Mount for a brushless motor inside a printed plastic nacelle that softens if it gets hot. Angles are seen from the front; the centre is the motor's axis.

- Motor: flat base, four M3 threads on a 16 mm circle at 45°, 135° and so on. Air holes 5.5 wide at 8.8 radius, at 0°, 90°, 180° and 270°. A 6.4 mm screw head turns at the centre. The leads, 5.2 mm thick, leave rearward at 16 radius, at 180°.
- Nacelle: 40.3 mm bore; two lugs that hold the cowl, 10 wide, at 90° and 270°, reach in to 19.5 radius, and the plate goes in past them; three bosses for 2.2 mm screws at 17 radius, at 0°, 120° and 240°.
- A snap-on cowl's two arms, 11 wide, pass rearward at 90° and 270°, between 18.3 and 20 radius.
- 11 N forward thrust, 0.125 N m torque, 20 W of heat in hover.
- 400 a year.

The plate has to carry the motor and keep its heat from the nacelle. Aluminium would carry it but lead the heat straight to the bosses. Plywood conducts poorly, is light and can be laser-cut with every hole in one pass. At 2 mm it is stiff enough: the thrust is under 4 N for each of the three screws.

The disc is 39.6 mm across, just inside the bore. An 8 mm centre hole clears the turning screw head. Four 4.5 mm holes continue the motor's air holes, so air that has passed the windings can leave to the rear. They leave 2.6 mm of wood to the motor's screw holes.

A 6 mm slot, open at the rim, lets the leads through, so the motor comes out with its lead attached. Two notches, 11.8 mm wide, clear the nacelle's lugs, pass the cowl's arms with 0.4 mm each side and keep the cowl from turning.

CAD program (OpenSCAD, mm):

```openscad
// Motor plate.

$fn = 96;

MOTOR_CIRCLE = 16;
// the plate's air holes, in line with the motor's, and the width of the leads' slot
AIR_R = 8.8;
AIR_D = 4.5;
LEAD_SLOT = 6;
LATCH_W = 11;
MOUNT_D = 39.6;
MOUNT_T = 2;
MOUNT_SCREW_R = 17;
MOUNT_ANGLES = [0, 120, 240];
LEAD_R = 16;

module mount_screws() {
    for (a = MOUNT_ANGLES)
        rotate(a) translate([MOUNT_SCREW_R, 0]) children();
}

module motor_screws() {
    for (a = [45 : 90 : 315])
        rotate(a) translate([MOTOR_CIRCLE / 2, 0]) children();
}

module plate() {
    translate([0, 0, -MOUNT_T])
        linear_extrude(MOUNT_T)
            difference() {
                circle(d = MOUNT_D, $fn = 192);
                circle(4);  // clears the shaft's end
                motor_screws() circle(d = 3.2);
                for (a = [0 : 90 : 270])
                    rotate(a) translate([AIR_R, 0]) circle(d = AIR_D);
                mount_screws() circle(d = 2.4);
                hull()
                    for (x = [-LEAD_R - LEAD_SLOT, -LEAD_R])
                        translate([x, 0]) circle(d = LEAD_SLOT);
                // passes the nacelle's lugs, and keeps the cowl from turning
                for (y = [-MOUNT_D / 2, MOUNT_D / 2])
                    translate([0, y]) square([LATCH_W + 0.8, 5.8], center = true);
            }
}

plate();
```
